Design the outer half of the right side beam of a crawler undercarriage; 200 a year. The finished beam is an inverted channel, 220 mm wide, from 120 to 405 mm above the ground. It meets its inner half along the middle of the roof.

Measure lengths from the beam's rear end and heights from the ground. Six roller shafts end at the wall's inside, 158 high, at 112.5 mm and every 345 mm after; an M16 bolt enters each from outside. A saddle welded to the wall's inside carries each shaft's end. The idler is 370 mm in diameter and 112 wide, 280 high, and its axis moves between 2,071 and 2,211. The chain round it has pins 130 mm across. A 26 mm socket must reach a grease valve 280 high, anywhere from 1,880 to 1,980. The beam may end at 2,275.

The whole beam bends with 14.5 kNm, in mud and stones.

The wall has to be a deep, stiff flange with openings in the right places, so I cut it by laser from 8 mm S355 and bend it once, to 14 mm inside. Two such halves make a section of about 300 cm³, so 14.5 kNm gives 48 MPa. The bolt holes and the roof's slot each leave about 260 cm³, and there it is 56 MPa. That leaves room for bumps and twist.

The idler rises above the roof, so the roof is slotted. Each half carries half of a 122 mm slot, 5 mm clear of the wheel's sides. At the front it widens to 150 mm, because the 130 mm pins dip past the roof when the idler is back. This slot is cut after the bend, by plasma along a line that the laser has marked. Beside it the roof is only 49 mm wide, and 35 at the front, while the 80 mm die for such a bend needs about 55.

The bolt holes are 18 mm for M16, so the bolts don't carry the rollers' load. A round-ended slot of 235 x 50 lets the socket follow the valve over its whole travel. The nose's lower corner is cut up by 50 mm over the last 200.

CAD program (CadQuery, mm):

```python
"""Right outer wall. X runs forward from a point 975 mm ahead of the beam's rear end, Y from the beam's middle, with this half toward -Y, and Z up from the ground."""

import cadquery as cq

RAIL = 41
FOOT = 34
SHOE_WEB = 7
GROUSER_H = 16
PIN_Z = FOOT + SHOE_WEB + GROUSER_H
BEAM_REAR, BEAM_NOSE, BEAM_W, BEAM_Z0, BEAM_Z1 = -975, 1275, 220, 120, 405
WALL, BEND_R = 8, 14
INSIDE = BEAM_W / 2 - WALL
NOSE_RUN, NOSE_RISE = 200, 50
SERVICE_X, SERVICE_L, SERVICE_H = 965, 235, 50
ROOF_SLOT_X, ROOF_SLOT_W = 930, 122
FLARE_W, FLARE_FROM, FLARE_TO = 150, 1175, 1205  # under the shoes the slot widens, so that the pins pass it when the idler recoils
ROLLER_XS = [345 * (k - 2.5) for k in range(6)]
ROLLER_D = 120
ROLLER_Z = PIN_Z + RAIL + ROLLER_D / 2
ROLLER_BOLT_HOLE = 18
IDLER_Z = 280


def roof_slot():
    """Lets the idler through; Y runs from the beam's middle."""
    roof = cq.Workplane("XY", origin=(0, 0, BEAM_Z1))
    slot = (
        roof.pushPoints([(BEAM_NOSE, 0)])
        .slot2D(2 * (BEAM_NOSE - ROOF_SLOT_X), ROOF_SLOT_W)
        .extrude(-WALL)
    )
    flare = (
        roof.polyline([
            (FLARE_FROM, ROOF_SLOT_W / 2),
            (FLARE_TO, FLARE_W / 2),
            (BEAM_NOSE + WALL, FLARE_W / 2),
            (BEAM_NOSE + WALL, -FLARE_W / 2),
            (FLARE_TO, -FLARE_W / 2),
            (FLARE_FROM, -ROOF_SLOT_W / 2),
        ])
        .close()
        .extrude(-WALL)
        .edges("|Z")
        .edges(">>X[1]")
        .fillet(40)
    )
    return slot.union(flare)


def wall_openings():
    return (
        cq.Workplane("XZ")
        .polyline([
            (BEAM_NOSE - NOSE_RUN, BEAM_Z0),
            (BEAM_NOSE, BEAM_Z0),
            (BEAM_NOSE, BEAM_Z0 + NOSE_RISE),
        ])
        .close()
        .pushPoints([(x, ROLLER_Z) for x in ROLLER_XS])
        .circle(ROLLER_BOLT_HOLE / 2)
        .pushPoints([(SERVICE_X, IDLER_Z)])
        .slot2D(SERVICE_L, SERVICE_H)
        .extrude(BEAM_W, both=True)
    )


side = -1
half = BEAM_W / 2
bend_y = side * (INSIDE - BEND_R)
bend_z = BEAM_Z1 - WALL - BEND_R

wall = (
    cq.Workplane("YZ", origin=(BEAM_REAR, 0, 0))
    .moveTo(0, BEAM_Z1)
    .lineTo(bend_y, BEAM_Z1)
    .tangentArcPoint((side * half, bend_z), relative=False)
    .lineTo(side * half, BEAM_Z0)
    .lineTo(side * INSIDE, BEAM_Z0)
    .lineTo(side * INSIDE, bend_z)
    .tangentArcPoint((bend_y, BEAM_Z1 - WALL), relative=False)
    .lineTo(0, BEAM_Z1 - WALL)
    .close()
    .extrude(BEAM_NOSE - BEAM_REAR)
    .cut(wall_openings())
    .cut(roof_slot())
)

result = wall
```
